- A non-return flap: it lets a fan blow air up into an airship's air bag and keeps the air there when the fan stops.
- Datum: fan axis, upper face of a nearly level aluminium plate.
- Opening in the plate: 300 mm across, with four spokes 30 mm wide and a 90 mm hub.
- Held at the hub only, by an M6 screw and a 24 mm washer.
- A pressure port of 12 mm, 228 mm from the axis, must stay open.
- The fan gives 600 Pa; the bag presses back with about 500 Pa.
- Outdoor air, frost and sun-warmed gas.
- 4 a year.

The fan has little pressure to spare, so the flap must lift easily yet not be pushed back through the openings. A plain disc of 3 mm EPDM does both, with no hinge. Its weight takes about 60 of the fan's 600 Pa to lift, and EPDM stays supple in frost.

When the fan stops, the bag presses the disc on rim, spokes and hub. Between spokes it sags about 4 mm at 500 Pa, for rubber of 5 MPa. Half the thickness would bend eight times as easily.

The disc is 340 mm across. It laps 20 mm over the opening's edge and stays more than 50 mm from the pressure port. The 6.6 mm hole clears the M6 screw. Laser cutting needs no die for four pieces.

The model, in FreeCAD:

```python
"""Fan flap. Held at its middle: the fan lifts its rim, and the ballonet's air presses it shut. The origin is on the fan's axis, in the middle of the flap's thickness: 1.5 mm above the plate's upper face."""

import FreeCAD as App
import Part
from FreeCAD import Vector

FLAP_T = 3
FAN_D = 300
CLEAR = {3: 3.4, 4: 4.5, 5: 5.5, 6: 6.6, 8: 9, 10: 11, 12: 13.5, 16: 17.5, 20: 22}


def disc(outer, inner, thickness):
    """A round plate, half of it on each side of the XY plane."""
    base = Vector(0, 0, -thickness / 2)
    flat = Part.makeCylinder(outer / 2, thickness, base)
    return flat.cut(Part.makeCylinder(inner / 2, thickness, base))


result = disc(FAN_D + 40, CLEAR[6], FLAP_T)
Part.show(result)
```
